The condenser of our ice maker is a block of fins on six tubes, and it needs a plate at each end that holds the tubes, stands on the base and carries the fan. Two per machine, 400,000 a year, and I'd like one part number for both ends.

Measure from the middle of the block. The plates face the block's ends, 43.5 each way along the tubes. The tubes are in one vertical row at 21 mm pitch and are expanded to 7 mm after threading. The fins are 30 deep and 126 high. The base's two pads are 67 below, with M4 screws 52.5 each way along the tubes and 8 to the side away from the fan. The fan is 120 square with M4 holes on a 105 square, centred on the block, and its frame lies 18 to the side.

The coil and fan weigh about 250 g together. The air is warm and sometimes damp.

I make it from 1.2 mm galvanised steel in a progressive die: its bends give it stiffness, and the zinc copes with damp air. The web has six 6.9 mm holes at 21 pitch. The tubes expand to 7 in them and grip without a further joint.

Three flanges, 15 high, bend outward from the web. The long one has its outer face 18 to the side and takes the fan. Its holes are 9 mm out from the web, since 43.5 + 9 is the fan's 52.5. The foot's outer face is 67 from the middle, with its hole also 9 out and 8 to the other side.

There is a foot at the top as well as at the bottom. Turned end for end, the plate then serves the other side of the block, so one die makes both. All holes for M4 are 4.5 mm, which takes up the spread between coil, base and fan. One inside bend radius of 1.2 mm serves all three flanges.

The part in FreeCAD (millimetres):

```python
"""End plate. The web lies on z = 0; the fan flange and two feet are bent up.

The origin is 43.5 from the middle of the block, on the web's face toward the fins.
z points outward along the tubes, x toward the fan, and y runs along the row of tubes.
COIL and PAD_Z are places in the whole machine; only their differences count here.
"""

import math

import FreeCAD as App
import Part
from FreeCAD import Vector

SIDES = (-1, 1)
PAD_Z = 16  # top of the base's low bosses
SHEET = 1.2
COIL = Vector(58, 46, 83)
COIL_TUBE = 7
TUBE_PITCH = 21
COIL_L = 87
TUBES = [TUBE_PITCH * (k - 2.5) for k in range(6)]
PLATE_X, PLATE_H, PLATE_FLANGE, PLATE_FOOT, PLATE_HOLE = (-18, 18), 2 * (COIL.z - PAD_Z), 15, (-18, 12), 4.5
FAN = 120
FAN_HOLES = 105


def bent(origin, along, start, reach, width):
    """A strip from start to reach, with its end bent up to the flange height."""
    side = 1 if reach > 0 else -1
    inside = reach - side * SHEET
    bend = 2 * SHEET  # outer bend radius
    flat = reach - side * bend

    def at(u, z):
        return origin + along * u + Vector(0, 0, z)

    def mid(radius):
        d = radius * math.sqrt(0.5)
        return at(flat + side * d, bend - d)

    profile = Part.Wire([
        Part.makePolygon([at(flat, SHEET), at(start, SHEET), at(start, 0), at(flat, 0)]),
        Part.Arc(at(flat, 0), mid(bend), at(reach, bend)).toShape(),
        Part.makePolygon([at(reach, bend), at(reach, PLATE_FLANGE), at(inside, PLATE_FLANGE), at(inside, bend)]),
        Part.Arc(at(inside, bend), mid(bend - SHEET), at(flat, SHEET)).toShape(),
    ])
    return Part.Face(profile).extrude(width)


PLATE_SCREWS = [(COIL.x - 8, COIL.y + s * FAN_HOLES / 2) for s in SIDES]
FIN_HOLE = COIL_TUBE - 0.1  # the expanded tube stretches the punched holes by this much

part = bent(Vector(0, FAN / 2, 0), Vector(1, 0, 0), PLATE_X[0], PLATE_X[1], Vector(0, -FAN, 0))
for s in SIDES:
    foot = Vector(PLATE_FOOT[0], 0, 0)
    width = Vector(PLATE_FOOT[1] - PLATE_FOOT[0], 0, 0)
    part = part.fuse(bent(foot, Vector(0, 1, 0), 0, s * PLATE_H / 2, width))
part = part.removeSplitter()

tube_holes = [Part.makeCylinder(FIN_HOLE / 2, 2, Vector(0, y, 0)) for y in TUBES]

rise = (FAN_HOLES - COIL_L) / 2
fan_holes = [
    Part.makeCylinder(PLATE_HOLE / 2, 2, Vector(PLATE_X[1], s * FAN_HOLES / 2, rise), Vector(-1, 0, 0))
    for s in SIDES
]
# one cutter passes through both feet
foot_holes = Part.makeCylinder(
    PLATE_HOLE / 2,
    PLATE_H + 2,
    Vector(PLATE_SCREWS[0][0] - COIL.x, -PLATE_H / 2 - 1, rise),
    Vector(0, 1, 0),
)

result = part.cut(tube_holes + fan_holes + [foot_holes])
Part.show(result)
```
